Along both sides of a robot's floor track, levelling screws carry the bed on an uneven concrete floor. This piece passes the load from the bed's vertical side to one such screw. Take the bed's side as datum: the M30 x 1.5 screw stands upright 62 mm out. The bed's lower edge, level with this piece's underside, is rounded to a 12 mm radius. Two upright ribs, 12 mm thick, join the bed's side to this piece, centred 74 mm to either side of the screw. A lock nut 46 mm across flats tightens down on the top and needs room for a spanner. The worst load is 8 kN downward. The piece may stand out up to 150 mm. The yearly quantity is 3,400.

This is a short bracket with one thread in it, so a flat laser-cut S235 plate, welded to the bed and ribs, is enough. It measures 122 x 164 mm and is 20 mm thick.

Close to the bed, the bending stress in the plate alone is 8,000 x 62 / (164 x 20² / 6) = 45 MPa. But the bed's rounded edge leaves only the top 8 mm of the plate against a flat side, so the ribs must carry the bending into the bed. The 164 mm length reaches 2 mm past each rib's outer face.

The M30 x 1.5 thread is tapped straight through the plate. Its 20 mm gives about 13 turns, and no separate nut has to be welded in. The 136 mm between the ribs leaves room to swing a spanner on the lock nut.

CAD program (CadQuery, mm):

```python
"""Foot plate."""

import cadquery as cq

FOOT_L = 164
FOOT_OUT = 122
FOOT_PLATE_T = 20
JACK_OUT = 62
JACK_D = 30

result = (
    cq.Workplane("XY")
    .box(FOOT_OUT, FOOT_L, FOOT_PLATE_T, centered=(False, True, False))
    # jack screw
    .faces(">Z")
    .workplane(origin=(JACK_OUT, 0, FOOT_PLATE_T))
    .hole(JACK_D)
)
```
